A glass vessel and its steel lid are held together by a ring in two identical pieces. This is one of them. Two M5 x 30 screws, one from each side, draw the pair together.

- Lid: rim 112 mm across; above it a 15° cone narrows to 100 mm
- Below: a rubber cushion under the glass flange. Its underside ends up 14 mm below the foot of the cone, and its collar, 101 mm across, hangs 3 mm lower
- Before tightening, this stack stands 1 mm taller, because O-ring and cushion are not yet squeezed; the screws must already catch
- Load: about 120 N from 0.15 bar under the lid, plus the O-ring's push
- The closed ring stands on a soft seat of 115 mm and carries the vessel
- Space: 85 mm from the vessel's axis towards the next vessel
- Steam at 121 °C, and handling at every run
- 1,200 a year

A half ring with an inner groove and two lugs would take much milling from solid. Investment casting gives it in one piece, and 1,200 a year pay for the wax mould. The steel is 304, polished. Only the lugs are drilled: one to 5.5 mm, the other tapped M5, so one shape serves both sides.

The groove is 113.6 mm across, 0.8 mm clear of the rim all round, with 4.2 mm of metal outside it. A 3 mm lip carries the cushion.

The cone does the squeezing. The lugs start 14 mm apart and end at 2, so each half moves 6 mm. At its middle that gives 6 x tan 15° = 1.6 mm of draw, where 1 mm is needed.

Near the joint the halves slide along the rim, not towards it, and a cone there would strike the raised lid. So it is left out within 32 mm of the joint line. With lugs 8 mm thick and 14 mm apart, 8 mm of each screw then catches.

CAD program (FreeCAD, mm):

```python
"""Clamp half. Z is the vessel's axis; heights count from the top of the lid, 8 mm above the foot of its cone."""

import FreeCAD as App
import Part
from FreeCAD import Vector
from math import radians, sin, tan

M5 = 5.5
RIM_D = 112
CONE_Z, CONE, CONE_FROM = -8, 15, 32
CLAMP_D, CLAMP_BORE, CLAMP_TOP, CLAMP_FOOT, CLAMP_LIP, CLAMP_GAP, LUG_R, LUG = 122, 102, -3, -25, 3, 1, 68, (16, 8, 16)
LUG_Z = (CLAMP_TOP + CLAMP_FOOT) / 2


def section(*points):
    """Half section of a round piece, as (radius, height) or (radius, height, corner radius)."""
    corners = []
    for i, point in enumerate(points):
        p = Vector(point[0], 0, point[1])
        if len(point) == 2:
            corners.append([p])
            continue
        corner = point[2]
        before, after = points[i - 1], points[(i + 1) % len(points)]
        u = (Vector(before[0], 0, before[1]) - p).normalize()
        v = (Vector(after[0], 0, after[1]) - p).normalize()
        angle = u.getAngle(v) / 2
        length = corner / tan(angle)
        middle = p + (u + v).normalize() * (corner / sin(angle) - corner)
        corners.append([p + u * length, middle, p + v * length])

    edges = []
    for start, end in zip(corners, corners[1:] + corners[:1]):
        edges.append(Part.LineSegment(start[-1], end[0]).toShape())
        if len(end) == 3:
            edges.append(Part.Arc(*end).toShape())
    return Part.Face(Part.Wire(edges))


def cone_z(r):
    return CONE_Z + (RIM_D / 2 - r) * tan(radians(CONE))


def clamp_casting():
    bore, r, groove, lip = CLAMP_BORE / 2, CLAMP_D / 2, RIM_D / 2 + 0.8, CLAMP_FOOT + CLAMP_LIP
    profile = section((bore, CLAMP_FOOT), (r, CLAMP_FOOT, 2), (r, CLAMP_TOP, 2), (bore, CLAMP_TOP), (bore, cone_z(bore)), (groove, cone_z(groove), 0.5),
                      (groove, lip, 0.5), (bore + 2, lip), (bore, lip - 1))
    half = profile.revolve(Vector(0, 0, 0), Vector(0, 0, 1), 180)

    height = CLAMP_TOP - LUG_Z
    opening = Part.makeCylinder(groove, height, Vector(0, 0, LUG_Z))
    opening = opening.common(Part.makeBox(CLAMP_D, 2 * CONE_FROM, height, Vector(-r, -CONE_FROM, LUG_Z)))
    half = half.cut(opening)

    gap = Part.makeBox(CLAMP_D + 2, 2 * CLAMP_GAP, CLAMP_TOP - CLAMP_FOOT + 2, Vector(-r - 1, -CLAMP_GAP, CLAMP_FOOT - 1))
    half = half.cut(gap)

    lugs = []
    for x in (-LUG_R + 1, LUG_R - 1):
        width = LUG[0] + 2
        lug = Part.makeBox(width, LUG[1], LUG[2], Vector(x - width / 2, CLAMP_GAP, LUG_Z - LUG[2] / 2))
        lugs.append(lug.makeFillet(3, [e for e in lug.Edges if e.BoundBox.YLength > LUG[1] / 2]))
    return half.multiFuse(lugs).removeSplitter()


half = clamp_casting()
for d, x in ((M5, -LUG_R), (5, LUG_R)):
    half = half.cut(Part.makeCylinder(d / 2, LUG[1], Vector(x, CLAMP_GAP, LUG_Z), Vector(0, 1, 0)))

result = half
Part.show(result)
```
